- Joins a servo motor to a greased strain wave reducer inside a robot's upper arm, and centres both.
- Datum: the rear face of the reducer's flange; minus is toward the motor.
- Reducer: flange Ø138, rear spigot Ø100 × 5, twelve M6 on Ø125. Its input sleeve, Ø34, reaches back to −13.
- Arm: a 10 mm wall with its face at −8, bore Ø100, tapped for the same twelve screws.
- Motor: mounting face at −19, pilot Ø70 × 3, four M6 on Ø90 at 45°, an oil seal on the shaft. Two M3 posts stand on the same circle at 0° and 180°.
- The reducer's peak torque of 353 N m passes through the joint to the arm. Grease must not leak.
- Yearly: 400.

Everything here is round and has to share one axis, so I turn it from 6061-T6 bar and drill the holes afterwards.

An 8 mm collar of Ø138 is clamped between reducer and arm by the reducer's own twelve screws. At 353 N m each carries only 353 / (12 × 0.0625) = 470 N sideways. Behind the collar, a spigot 0.03 mm under the Ø100 bore centres the piece in the arm. A recess in front takes the reducer's spigot, and one behind takes the motor's pilot.

Grease is kept in at three places. A step at the front recess's mouth holds a 2 mm O-ring against the reducer's flange. The motor's M6 holes are blind, and their drill points stop about 0.8 mm short of the greased side. A Ø42 hole in the middle clears the input sleeve. It also lets grease through to the motor. The motor's oil seal closes the shaft, but the joint round the pilot has no O-ring, so the motor's face is set with liquid gasket, in an unbroken bead inside the four screws.

The model, in CadQuery:

```python
"""Shoulder adapter."""

import math
import cadquery as cq

LEAD = 0.5  # lead-in chamfer of seats and spigots
PLAY = 0.03  # a spigot is this much under its bored seat
PITCH = {3: 0.5, 6: 1}
TAP_DRILL = {3: 2.5, 6: 5}
CLEAR = {6: 6.6}
POINT = 140  # drill point angle

# motor, 750 W
FRAME, MOTOR_PILOT, MOTOR_PILOT_H = 80, 70, 3
MOTOR_PCD, MOTOR_SCREW, MOTOR_HOLES = 90, 6, 4
SHAFT = 19

# reducer, size 32
OD, PCD, N, SCREW = 138, 125, 12, 6
SPIGOT, SPIGOT_L, CORD = 100, 5, 2
ADAPTER, COLLAR, PILOT, REACH = 19, 8, 100, 8

POST_THREAD, POST_MALE = 3, 6  # hexagon spacer


def thread_depth(screw, engaged):
    """How deep a hole is tapped for a screw that reaches so far into it."""
    return engaged + math.ceil(3.2 * PITCH[screw]) / 2


def tapped_holes(points, d, depth):
    """Cutters for tapped holes that go up from the points of a workplane."""
    drill = TAP_DRILL[d] / 2
    drill_depth = depth + 2 * PITCH[d]
    cone = drill / math.tan(math.radians(POINT / 2))
    hole = (
        cq.Workplane("XZ")
        .polyline([
            (0, -1), (d / 2, -1), (d / 2, depth), (drill, depth),
            (drill, drill_depth), (0, drill_depth + cone),
        ])
        .close()
        .revolve(360, (0, 0, 0), (0, 1, 0))
        .val()
    )
    return points.eachpoint(lambda loc: hole.moved(loc), True)


# z = 0 lies on the reducer's flange; an O-ring fills the step at the mouth of its recess,
# and the motor's holes stop short of the grease.
floor, gland = -SPIGOT_L - 0.3, -0.75 * CORD
pilot = MOTOR_PILOT_H + 0.5 - ADAPTER
recess, groove = SPIGOT / 2, SPIGOT / 2 + 1.3 * CORD
spigot_r, collar_r = (PILOT - PLAY) / 2, OD / 2
pilot_r, bore_r = MOTOR_PILOT / 2, SHAFT + 2

outer = [
    (spigot_r - LEAD, -ADAPTER),
    (spigot_r, -ADAPTER + LEAD),
    (spigot_r, -COLLAR),
    (collar_r - LEAD, -COLLAR),
    (collar_r, -COLLAR + LEAD),
    (collar_r, -LEAD),
    (collar_r - LEAD, 0),
]
inner = [
    (pilot_r + LEAD, -ADAPTER),
    (pilot_r, -ADAPTER + LEAD),
    (pilot_r, pilot),
    (bore_r + LEAD, pilot),
    (bore_r, pilot + LEAD),
    (bore_r, floor - LEAD),
    (bore_r + LEAD, floor),
    (recess, floor),
    (recess, gland),
    (groove, gland),
    (groove, 0),
]
body = (
    cq.Workplane("XZ")
    .polyline(outer + inner[::-1])
    .close()
    .revolve(360, (0, 0, 0), (0, 1, 0))
)

motor_face = cq.Workplane("XY", origin=(0, 0, -ADAPTER))

motor_screws = tapped_holes(
    motor_face.polarArray(MOTOR_PCD / 2, 45, 360, MOTOR_HOLES),
    MOTOR_SCREW,
    thread_depth(MOTOR_SCREW, REACH),
)

reducer_screws = (
    cq.Workplane("XY", origin=(0, 0, -COLLAR - 1))
    .polarArray(PCD / 2, 0, 360, N)
    .circle(CLEAR[SCREW] / 2)
    .extrude(COLLAR + 2)
)

# The posts of a cable drum stand beside two flats of its motor.
drum_posts = tapped_holes(
    motor_face.polarArray((FRAME + 10) / 2, 0, 360, 2),
    POST_THREAD,
    thread_depth(POST_THREAD, POST_MALE),
)

result = body.cut(motor_screws).cut(reducer_screws).cut(drum_posts)
```
